Between the closed and the open part of a bathroom wall cabinet lies a shelf that ties the two sides together. Datum: the cabinet's rear plane and the shelf's mid-plane.

- The sides' inner faces are 344 apart; their front edges lie 145 from the rear and the shelf must not pass them.
- From each side, at 25 and 120, a connector bolt 5.8 across stands out, with its ball head centred 22.3 from the side. A turned housing, 12 across and 9.5 high, centred 24 from the side, draws it in.
- At 72.5 a 6 mm dowel stands 17 out of each side.
- The 3 mm back lies behind it and is nailed to it.
- The door's face is 144 from the rear, its lower edge above the shelf.
- Bottles stand on the upper face, which should stay whole: 30 N.
- Steam, drips; white.
- Yearly need: 20,000.

Bottles and drips rule out recesses in the upper face, so the four housing bores go in from below, where they can be seen only by looking up. The board is 12 mm MDF, 344 x 141 mm, which fills the space from the back to the plane of the door's face. With 30 N spread over it and a stiffness of 2,500 MPa it sags about 0.3 mm.

The bores are 12 mm wide and 9.5 deep, so 2.5 mm of board remains above them. Bolt holes of 6.5 mm run 24 mm in from the ends, in the middle of the thickness, with 2.75 mm left on either side. One dowel hole at each end, 18 mm deep, takes the shear while the bolts only pull.

It is sawn, bored from one face, bored at the ends in a jig and painted. The front edges have a 1.5 mm radius.

CAD program (CadQuery, mm):

```python
"""Fixed shelf. Its cams are turned from below."""

import cadquery as cq

CASE_W, CASE_D = 368, 145
T = 12
THIN = 3  # the cabinet's back
INNER_W = CASE_W - 2 * T
SETBACK = 1  # of door and fixed shelf behind the sides
EDGE_R = 1.5
SHELF_D = CASE_D - SETBACK - THIN
JOINT_INSET = 25
JOINT_X = (-JOINT_INSET, JOINT_INSET - CASE_D)
DOWEL_X = -CASE_D / 2
DOWEL_D = 6
DOWEL_L = 25
DOWEL_IN = 8
HOLE_SPARE = 1  # room under a dowel
CAM_D, CAM_H, CAM_INSET = 12, 9.5, 24  # 12 mm cam connector for thin board
BOLT_HOLE = 6.5

shelf = (
    cq.Workplane("XY", origin=(SETBACK - CASE_D, 0, 0))
    .box(SHELF_D, INNER_W, T, centered=(False, True, True))
    .faces("<X")
    .edges("|Y")
    .fillet(EDGE_R)
)

for s in (1, -1):
    end = s * INNER_W / 2
    cams = (
        cq.Workplane("XY", origin=(0, 0, -T / 2))
        .pushPoints([(x, end - s * CAM_INSET) for x in JOINT_X])
        .circle(CAM_D / 2)
        .extrude(CAM_H)
    )
    end_plane = cq.Workplane("XZ", origin=(0, end, 0))
    bolts = (
        end_plane.pushPoints([(x, 0) for x in JOINT_X])
        .circle(BOLT_HOLE / 2)
        .extrude(s * CAM_INSET)
    )
    dowel = (
        end_plane.center(DOWEL_X, 0)
        .circle(DOWEL_D / 2)
        .extrude(s * (DOWEL_L - DOWEL_IN + HOLE_SPARE))
    )
    shelf = shelf.cut(cams).cut(bolts).cut(dowel)

result = shelf
```
